Design the hollow forearm of a robot arm. Datum: the elbow axis at the link's mid-plane; x right, y forward, z up.

At x 28 a metal hub, 68 mm across with a 48 mm spigot, is held by six M4 screws on a 57 mm circle. A cable and, from the left, a screwdriver must reach its middle. At y 190 the wrist's 82 x 60 mm flange closes the front, centred at z -10, with M4 screws at ±34, ±22; its motors reach back to y 99. A lid lies at z 17 on ten 2.9 mm screws: x ±22.5 at y 46 and 78, ±35.5 at y 108, 138 and 168. A tool rail sits at x -41, z -10: M5 screws at y 112, 124, 164 and 176 into a 76 x 20 x 5 mm plate inside. Add a 76 x 36 mm circuit board, 1.6 mm thick, with screw holes at ±34.5, ±14.5 from its middle.

Stay within x 30 up to y 70, then 43. Peak elbow torque 25 N m; rain; 150 a year.

Bosses, slots and pockets face in four directions. A mould would need several slides, so at 150 a year I print the link in PA12 powder.

It starts as a 68 mm drum, 56 mm wide, and widens to an 82 mm box for the wrist's motors. Walls are 2.5 mm. As an open channel without its lid, the narrow part sees about 8 MPa at 25 N m.

Metal inserts take the loaded screws. Round the hub the wall is 4 mm thick with six deeper bosses; each insert carries 25 / (6 x 0.0285) = 146 N. Behind the rail the wall is 6 mm thick, with a pocket that keeps the plate from turning. A 48 mm hole on the left admits the screwdriver, and three bosses hold its cap.

The board's rear edge slides into two slotted blocks, and two posts take its front screws. A ledge under the lid's rear edge closes that seam from below. The joints have no gaskets and would let rain in if fitted dry, so I bed the lid, the cap, the hub, the rail and the wrist's flange in silicone. It goes under their screw heads too, as the rail's holes lead right through the wall. I choose a neutral-curing grade, whose vapour doesn't corrode the circuit board. The lid and the cap need a fresh bead each time they come off.

CAD program (CadQuery, mm):

```python
"""Forearm. The link's mid-plane lies at x -90 here; y and z count from the elbow axis.
Lid, cap, hub, rail and wrist flange are bedded in silicone, also under their screw heads."""

import math
import cadquery as cq

BOTH = (1, -1)
CLEAR = {2: 2.4, 2.5: 2.9, 2.9: 3.3, 3: 3.4, 4: 4.5, 5: 5.5, 6: 6.6}
PILOT = 2.3  # for 2.9 screws that form their own thread
BOARD_T = 1.6
FLANGE = (29.5, 35.5)
FLANGE_D = 48
SKIN = 2.5
UPPER_X = -22
JOINT_BOARD, JOINT_BOARD_HOLES = (76, 36), [(s * 34.5, t * 14.5) for s in BOTH for t in BOTH]
FORE_BOARD_AT = (63, -26)
FORE_X, FORE_R, FORE_HALF, BOX_HALF, BOX_U, BOX_Z, LID_Z = -90, 34, 28, 41, (98, 190), (-40, 20), 17
LID_SCREWS = [(s * x, u) for s in BOTH for x, u in ((22.5, 46), (22.5, 78), (35.5, 108), (35.5, 138), (35.5, 168))]
CAP_SCREW_R = 28
RAIL_Z0 = -10
RAIL_SCREWS = (112, 124, 164, 176)
RAIL_WALL = 6
HUB_SCREW_R, HUB_T = 28.5, 4.5
WRIST_Z = -10
WRIST_SCREWS = [(s * 34, t * 22) for s in BOTH for t in BOTH]


def polar(r, angle):
    return r * math.cos(math.radians(angle)), r * math.sin(math.radians(angle))


def ring(r, count, first=45):
    return [polar(r, first + k * 360 / count) for k in range(count)]


def block(x0, x1, y0, y1, z0, z1):
    return cq.Workplane("XY", origin=(x0, y0, z0)).box(x1 - x0, y1 - y0, z1 - z0, centered=False)


def rod_z(d, z0, z1, spots=((0, 0),)):
    return cq.Workplane("XY", origin=(0, 0, z0)).pushPoints(spots).circle(d / 2).extrude(z1 - z0)


def rod_x(d, x0, x1, spots=((0, 0),)):
    return cq.Workplane("YZ", origin=(x0, 0, 0)).pushPoints(spots).circle(d / 2).extrude(x1 - x0)


def rod_y(d, y0, y1, spots=((0, 0),)):
    return cq.Workplane("XZ", origin=(0, y1, 0)).pushPoints(spots).circle(d / 2).extrude(y1 - y0)


ELBOW_AXLE = cq.Plane(origin=(UPPER_X, 0, 0), xDir=(0, -1, 0), normal=(-1, 0, 0))


def fore_plan(inset=0):
    """The forearm from above, about its own centre line."""
    u0, u1 = BOX_U
    side = [(FORE_HALF - inset, -FORE_R - 5), (FORE_HALF - inset, u0 - 10 + inset), (BOX_HALF - inset, u0 + inset), (BOX_HALF - inset, u1 + inset)]
    outline = side + [(-x, u) for x, u in side[::-1]]
    return cq.Workplane("XY", origin=(FORE_X, 0, 0)).polyline(outline).close().extrude(50, both=True)


def fore_side(inset=0):
    u0, u1 = BOX_U
    r, bottom, top = FORE_R - inset, BOX_Z[0] + inset, BOX_Z[1] - inset
    return (
        cq.Workplane("YZ", origin=(FORE_X, 0, 0))
        .moveTo(0, -r)
        .lineTo(u0 - 12 + inset, -r)
        .lineTo(u0 + inset, bottom)
        .lineTo(u1 + inset, bottom)
        .lineTo(u1 + inset, top)
        .lineTo(math.sqrt(r**2 - top**2), top)
        .threePointArc((-r, 0), (0, -r))
        .close()
        .extrude(50, both=True)
    )


LID_FROM, HOOD_SPAN, HUB_SCREWS = 36, (62, 125), ring(HUB_SCREW_R, 6, 30)
LID_LEDGE = 3
HUB_BOSS_L = 11
RAIL_FACE, RAIL_HOLES = FORE_X - BOX_HALF, [(u, RAIL_Z0) for u in RAIL_SCREWS]


def rail_plate(x0, x1, more=0):
    return (
        block(x0, x1, RAIL_SCREWS[0] - 6 - more, RAIL_SCREWS[-1] + 6 + more, RAIL_Z0 - 10 - more, RAIL_Z0 + 10 + more)
        .edges("|X")
        .fillet(2 + more)
    )


left = FORE_X - FORE_HALF
lid_screws = [(FORE_X + x, u) for x, u in LID_SCREWS]
front_screws = [(FORE_X + x, WRIST_Z + z) for x, z in WRIST_SCREWS]
board_posts = [(FORE_X + b, FORE_BOARD_AT[0] + a) for a, b in JOINT_BOARD_HOLES if a > 0]
rear, z = FORE_BOARD_AT[0] - JOINT_BOARD[0] / 2, FORE_BOARD_AT[1]

band = rod_x(2 * FORE_R + 3, FORE_X - 4, FORE_X + 4).edges("%CIRCLE").fillet(1)
hood = (
    cq.Workplane("YZ", origin=(left + 1, 0, 0))
    .moveTo(0, 0)
    .lineTo(*polar(FORE_R + 1, HOOD_SPAN[0]))
    .threePointArc(polar(FORE_R + 1, sum(HOOD_SPAN) / 2), polar(FORE_R + 1, HOOD_SPAN[1]))
    .close()
    .extrude(FORE_HALF - 1)
)
lid_space = block(FORE_X - 50, FORE_X + 50, LID_FROM, BOX_U[1], LID_Z, 50)

forearm = (
    fore_side()
    .intersect(fore_plan())
    .edges("|Y")
    .edges("<Z")
    .fillet(4)
    .union(band)
    .union(hood)
    .cut(fore_side(SKIN).intersect(fore_plan(SKIN)))
    .cut(lid_space)
)

# Bosses and pads
forearm = (
    forearm
    .union(block(left + 1, FORE_X + FORE_HALF - 1, LID_FROM - LID_LEDGE, LID_FROM + LID_LEDGE, LID_Z - 2, LID_Z + 1))  # closes the lid's rear seam from below
    .union(rod_z(8, LID_Z - 10, LID_Z, lid_screws))
    .cut(rod_z(PILOT, LID_Z - 8.5, LID_Z, lid_screws))
    .union(rod_y(12, BOX_U[1] - 11, BOX_U[1], front_screws))
    .cut(rod_y(5, BOX_U[1] - 9.5, BOX_U[1], front_screws))
    .cut(lid_space)
    .union(rod_z(6.5, BOX_Z[0] + 2, z, board_posts))
    .cut(rod_z(PILOT, z - 9, z, board_posts))
)
for s in BOTH:  # the board's rear corners slide into these
    middle = FORE_X + s * 15
    forearm = forearm.union(block(middle - 4, middle + 4, rear - 2.5, rear + 4, 1 - FORE_R, z + BOARD_T + 2))
forearm = forearm.cut(block(FORE_X - 20, FORE_X + 20, rear - 0.3, rear + 4, z - 0.1, z + BOARD_T + 0.1))

forearm = (
    forearm
    .union(rail_plate(RAIL_FACE + 1, RAIL_FACE + RAIL_WALL + 2, 2.5))
    .cut(rail_plate(RAIL_FACE + RAIL_WALL, RAIL_FACE + RAIL_WALL + 2, 0.15))
    .cut(rod_x(CLEAR[5], RAIL_FACE, RAIL_FACE + RAIL_WALL, RAIL_HOLES))
)

seam = block(left, FORE_X + 4, FORE_R - 0.8, FORE_R + 2, -0.6, 0.6).rotate((0, 0, 0), (1, 0, 0), HOOD_SPAN[0])
forearm = (
    forearm
    .cut(seam)  # seam of the drum's hood
    .union(rod_x(7, left, left + 9, ring(CAP_SCREW_R + 0.5, 3, 60)))
    .cut(rod_x(PILOT, left, left + 8, ring(CAP_SCREW_R + 0.5, 3, 60)))
    .cut(rod_x(48, left, left + 10))
)

wall = FLANGE[1] + HUB_T
hub = cq.Workplane(ELBOW_AXLE).workplane(offset=wall)
forearm = (
    forearm
    .union(hub.circle(FORE_R - 1).extrude(4))
    .union(hub.pushPoints(HUB_SCREWS).circle(10 / 2).extrude(HUB_BOSS_L))
    .cut(hub.pushPoints(HUB_SCREWS).circle(5 / 2).extrude(9.5))
    .cut(hub.circle((FLANGE_D + 0.2) / 2).extrude(HUB_BOSS_L))
)

result = forearm
```
